Oil pumps leave the works with two open pipe ports that must stay clean until installation. Each port is a parallel Rp 1/4 thread, 11.5 mm across its crests and 17 mm deep, with a 90° countersink 14 mm across at a flat face that is at least 25 mm wide. Design the closure: pushed in by hand, held through transport, pulled out without tools and thrown away. It sees an oil film but no pressure. With two to a pump, 8,000 are used a year.

A thread would take time to screw in and complicate the mould, so this is a plain push-in taper in soft LDPE. It grows from 11.3 mm at the tip to 11.7 mm, and wedges in the 11.5 mm thread crests. The same slope, about 2° a side, is the draft that frees it from the mould.

Above the taper a short cone settles in the port's countersink and centres the plug. The 17 mm rim is 1.2 mm thick and stands 1.5 mm beyond the countersink all round. If it lay flat on the port's face right out to its edge, it would leave fingernails no gap to get under, and the edge leans in towards the top, so oily fingers slip off. The rim's underside therefore has a bevel all round, 1 mm wide and 0.7 mm high at the edge, which lets in the tip of a nail about 0.5 mm thick. The inner 0.5 mm of the underside still seats on the port's face, and the edge above the bevel is 0.5 mm high. The pull is still to be tested.

The inside is hollow, with 0.85 mm of side wall and a 1 mm floor. This thin wall cools fast without sinking and lets the taper give as it is pushed in. Where the cone meets the rim the plug is about 1.6 mm thick; that spot cools last and may sink a little, which does no harm on a plug that is thrown away.

CAD program (OpenSCAD, mm):

```openscad
// Shipping plug. Origin: the rim's underside. A thin push-in taper, centred by a cone in the port's countersink.

$fn = 96;

PORT_SINK = 14;
PLUG_RIM_D = 17;
PLUG_RIM_T = 1.2;
PLUG_BEVEL_W = 1;  // under the rim, for fingernails
PLUG_BEVEL_H = 0.7;
PLUG_MOUTH_D = 11.2;
PLUG_HOLLOW_D = 10;
PLUG_L = 7;
PLUG_FLOOR = 1;
PLUG_TIP_D = 11.3;
PLUG_GRIP_D = 11.7;  // the taper wedges in the crests of the port's thread

tip = PLUG_TIP_D / 2;
grip = PLUG_GRIP_D / 2;
sink = PORT_SINK / 2;
inside = PLUG_HOLLOW_D / 2;
floor_z = PLUG_FLOOR - PLUG_L;
corner_r = 0.8;

function unit(v) = v / norm(v);

// Arc of radius r that rounds corner p, on the way from a to b
function fillet(a, p, b, r, steps = 24) =
    let (
        u = unit(a - p),
        v = unit(b - p),
        half = acos(u * v) / 2,
        centre = p + unit(u + v) * r / sin(half),
        middle = atan2(p[1] - centre[1], p[0] - centre[0]),
        sweep = -sign(cross(u, v)) * (180 - 2 * half)
    )
    [for (i = [0 : steps])
        let (angle = middle + sweep * (i / steps - 0.5))
        centre + r * [cos(angle), sin(angle)]];

module section() {
    polygon(concat(
        [[0, -PLUG_L]],
        fillet([0, -PLUG_L], [tip, -PLUG_L], [grip, grip - sink], corner_r),
        [
            [grip, grip - sink],
            [sink, 0],
            [PLUG_RIM_D / 2 - PLUG_BEVEL_W, 0],
            [PLUG_RIM_D / 2, PLUG_BEVEL_H],
            [PLUG_RIM_D / 2 - 0.1, PLUG_RIM_T],
            [PLUG_MOUTH_D / 2, PLUG_RIM_T],
            [inside, -PLUG_RIM_T]
        ],
        fillet([inside, -PLUG_RIM_T], [inside - 0.2, floor_z], [0, floor_z], corner_r),
        [[0, floor_z]]
    ));
}

rotate_extrude() section();
```
